The main supply lines of a robot arm enter through the back of its base, where a window 84 mm wide and 90 mm high has to be closed. The flat face round it is 118 mm wide at its narrowest. The part carries a heavy-duty socket with a 43 x 93 mm flange, a 33 x 63 mm body behind it and four M4 holes at 32 x 83 mm. Beside that go two air fittings with M12 x 1 threads and 14 mm hexagons, and two M4 earth screws, one outside and one inside. Stiff cables, up to 15 mm thick, lever on the socket's hood when people brush past. A rubber gasket lies behind the part, and coolant must stay out. Plan for 1,000 a year.

Cables that lever on a tall hood call for a stiff panel, and everything fixed to it wants threads. Mild steel 4 mm thick gives both: nearly six turns for an M4 screw and four for the air fittings' M12 x 1. It is laser cut, tapped and painted, and stays flat. Paint under an earth screw's lug would break the earth path, so all threads are masked, and with them a circle of 12 mm round each earth screw: on the front for the outer one, on the back for the inner one. Coolant would rust the bare steel outside, so once the lug there is tight, lacquer goes over it and the whole circle.

The panel is 108 x 122 mm, so it overlaps the window by 12 mm at the sides and 16 mm at top and bottom, and the gasket has a continuous land. Six M4 screws hold it, three down each side. They lie 48 mm to either side of the middle, outside the window, whose edges are at 42 mm.

The socket's 35 x 65 mm opening sits 14 mm off centre. That frees a strip on the other side for the two air fittings, one above the other, with the earth screws below them. All threads open into the window, so nothing behind has to be drilled.

The model, in build123d:

```python
"""Rear panel."""

import math
from typing import NamedTuple
from build123d import *

PITCH = {3: 0.5, 4: 0.7, 5: 0.8, 6: 1.0, 8: 1.25, 10: 1.5, 12: 1.75}  # ISO 261 coarse
CLEARANCE = {3: 3.4, 4: 4.5, 5: 5.5, 6: 6.6, 8: 9, 10: 11, 12: 14}  # ISO 273
DRILL_POINT = 140
LEAD_IN = 0.5
DRAFT = 1.5


class Cut(NamedTuple):
    """A row of a hole table. Each place lies at the mouth, z outward. A pocket is d by width, with round corners;
    a groove runs through its angle on a circle of diameter d; a tick or slot is d long between the centres of its ends."""
    name: str
    kind: str  # tap, drill, ream, seat (flat drill), bore, fit (H7 with a lead-in), undercut, pocket, groove, tick, slot (finished to a dowel)
    places: tuple
    d: float
    depth: float
    pitch: float = 0
    width: float = 0
    corner: float = 0
    angle: float = 0


def over(place):
    return place * Rot(180, 0, 0)


def spots(place, points):
    return tuple(place * Pos(*point) for point in points)


def corners(place, x, y):
    return spots(place, [(x, y), (-x, y), (-x, -y), (x, -y)])


PANEL = (108, 122, 4)
PANEL_SCREWS = [(y, z) for y in (-48, 48) for z in (-54, 0, 54)]
MAIN_SOCKET_AT, MAIN_CUTOUT, MAIN_HOLES = (14, 0), (35, 65), (16, 41.5)  # size 10B bulkhead housing
AIR_INLETS, EARTH_AT, BOND_AT = [(-28, 28), (-28, 4)], (-28, -30), (-20, -17)


def turned(profile):
    with BuildPart() as piece:
        with BuildSketch(Plane.XZ):
            Polygon(*profile, align=None)
        revolve(axis=Axis.Z)
    return piece.part


def pilot_hole(row):
    """Diameter and full depth of the drill that goes before a tap or reamer."""
    return (round(row.d - row.pitch, 2), row.depth + 2 * row.pitch) if row.kind == "tap" else (round(row.d, 1) - (0.2 if row.d <= 13 else 0.25), row.depth + 1)


def slot_outline(row):
    with BuildSketch() as slot:
        if row.kind in ("tick", "slot"):
            SlotCenterToCenter(row.d, row.width)
        else:
            SlotArc(Edge.make_three_point_arc(*(Vector(row.d / 2, 0).rotate(Axis.Z, k * row.angle / 2) for k in (-1, 0, 1))), row.width)
    return slot.sketch


def hole_shape(row):
    if row.kind in ("groove", "tick", "slot"):
        return drafted(over(Location()), slot_outline(row), row.depth, 0)
    if row.kind == "pocket":
        return block(over(Location()), row.d, row.width, row.corner, row.depth, 0)
    r, point = row.d / 2, 1 / math.tan(math.radians(DRILL_POINT / 2))
    if row.kind in ("tap", "ream"):
        d, depth = pilot_hole(row)
        floor = [(0, -depth - point * d / 2), (d / 2, -depth), (d / 2, -row.depth)]
    else:
        floor = [(0, -row.depth - (point * r if row.kind == "drill" else 0))]
    mouth = [(r, -LEAD_IN), (r + LEAD_IN, 0)] if row.kind == "fit" else [(r, 0)]
    return turned([*floor, (r, -row.depth), *mouth, (0, 0)])


def holes(table):
    """What a hole table takes out of a piece."""
    return [place * shape for row in table for shape in [hole_shape(row)] for place in row.places]


def drafted(place, sketch, height, draft=DRAFT):
    with BuildPart() as prism:
        with BuildSketch(Plane(place)):
            add(sketch)
        extrude(amount=height, taper=draft)
    return prism.part


def block(place, length, width, corner, height, draft=DRAFT):
    """A rounded block that stands on a place and narrows by the draft."""
    with BuildPart() as piece:
        with BuildSketch():
            RectangleRounded(length, width, corner)
        extrude(amount=height, taper=draft)
    return place * piece.part


PANEL_CUTS = [Cut("socket threads", "tap", corners(Pos(*MAIN_SOCKET_AT, PANEL[2]), *MAIN_HOLES), 4, 6, PITCH[4]), Cut("earth threads", "tap", spots(Pos(0, 0, PANEL[2]), [EARTH_AT, BOND_AT]), 4, 6, PITCH[4]),
              Cut("air inlet threads", "tap", spots(Pos(0, 0, PANEL[2]), AIR_INLETS), 12, 7, 1)]

with BuildPart() as panel:
    with BuildSketch():
        RectangleRounded(*PANEL[:2], 5)
        with Locations(MAIN_SOCKET_AT):
            RectangleRounded(*MAIN_CUTOUT, 2, mode=Mode.SUBTRACT)
        with Locations(*PANEL_SCREWS):
            Circle(CLEARANCE[4] / 2, mode=Mode.SUBTRACT)
    extrude(amount=PANEL[2])
    add(holes(PANEL_CUTS), mode=Mode.SUBTRACT)

result = panel.part
```
